- Where a motor's leads pass from the winding up into the terminal box, this part protects them from the window's metal edge and holds them apart.
- Window: 30 mm across the motor and 12 mm along it, corners 3 mm, in an earthed, curved wall between 72 and 76 mm from the shaft's axis. It narrows inward by 3° a side. Its centre is 12 mm to one side of the axis.
- A screw post, 7 mm across, stands in the box 21 mm from the window's centre. Past the window's other end stands a second, 8 mm across and 22 mm from the centre.
- Leads: six of 3 mm at 380 V, and one sleeved pair from a thermal cut-out, to be kept apart from them.
- It is slid down the leads from above, before their lugs are crimped, and must then stay put without tools.
- The winding may reach 150 °C.
- 5,000 a year.

Heat and assembly decide this part. Silicone stands 150 °C beside the winding and is soft enough to push into place. It is compression-moulded.

- **Body:** it fills the window and follows the wall's curve, so no lead can touch the metal edge.
- **Lip:** 1.5 mm thick and 1.5 mm wide all round. It rests on the box's floor and stops the grommet from falling through, yet clears both screw posts.
- **Bead:** under the wall, 0.4 mm proud of the window's outer outline and, as the window narrows inward, 0.7 to 0.9 mm proud of its lower edge. It squeezes through and catches below. Being so small, it also strips out of the mould without a slide.
- **Lead holes:** six of 2.8 mm in a row, which grip the 3 mm leads. At 4.5 mm pitch, 1.7 mm of silicone stays between neighbours.
- **Cut-out's pair:** a seventh hole, out of the row, keeps this circuit apart from the phases.
- **No slits:** the holes can be closed rings because the lugs are crimped afterwards.

The model, in OpenSCAD:

```openscad
// Lead grommet. Lines the window and grips each lead in a hole of its own; its bead catches in the bore. Z is up, and Y the shaft's axis

$fn = 96;

SPIGOT_D = 144;
HOUSING_R = 76;
BOX_TOP = 101;
WINDOW_AT = [12, 20];
WINDOW = [30, 12];
WINDOW_R = 3;
GROMMET_LIP = 1.5;
GROMMET_BEAD = 0.4;
GROMMET_HOLE = 2.8;  // the holes grip leads 3 across
GROMMET_PITCH = 4.5;
WINDOW_DEPTH = 14;
WINDOW_TAPER = 3;
eps = 0.05;

// U1, V1, W1, V2, U2, W2, so that no leads cross
LEAD_HOLES = [for (k = [0:5]) [WINDOW_AT[0] + (k - 2.5) * GROMMET_PITCH, WINDOW_AT[1] + 2]];
PAIR_HOLE = [WINDOW_AT[0] + 2 * GROMMET_PITCH, WINDOW_AT[1] - 2];

// The window's tapered opening, narrowing inward.
module lead_window() {
    translate([WINDOW_AT[0], 0, HOUSING_R + 1 - WINDOW_DEPTH])
        hull()
            for (x = [-1, 1], y = [-1, 1])
                translate([x * (WINDOW[0] / 2 - WINDOW_R), y * (WINDOW[1] / 2 - WINDOW_R), 0])
                    cylinder(h = WINDOW_DEPTH, r1 = WINDOW_R - WINDOW_DEPTH * tan(WINDOW_TAPER), r2 = WINDOW_R);
}

// A ring about the shaft's axis, longer than the window is wide.
module make_ring(inner, outer) {
    rotate([90, 0, 0])
        linear_extrude(2 * WINDOW[1], center = true)
            difference() {
                circle(outer, $fn = 480);
                circle(inner, $fn = 480);
            }
}

// A curved rim that stands proud of the window all round, from the radius inner outward.
module grommet_lip(proud, inner) {
    intersection() {
        translate([WINDOW_AT[0], 0, 0])
            linear_extrude(BOX_TOP)
                offset(r = WINDOW_R + proud)
                    square([WINDOW[0] - 2 * WINDOW_R, WINDOW[1] - 2 * WINDOW_R], center = true);
        make_ring(inner, inner + GROMMET_LIP);
    }
}

difference() {
    union() {
        intersection() {
            lead_window();
            make_ring(SPIGOT_D / 2 - eps, HOUSING_R + eps);
        }
        grommet_lip(GROMMET_LIP, HOUSING_R);
        grommet_lip(GROMMET_BEAD, SPIGOT_D / 2 - GROMMET_LIP);
    }
    for (at = concat(LEAD_HOLES, [PAIR_HOLE]))
        translate([at[0], WINDOW_AT[1] - at[1], 0])
            cylinder(h = BOX_TOP, d = GROMMET_HOLE);
}
```
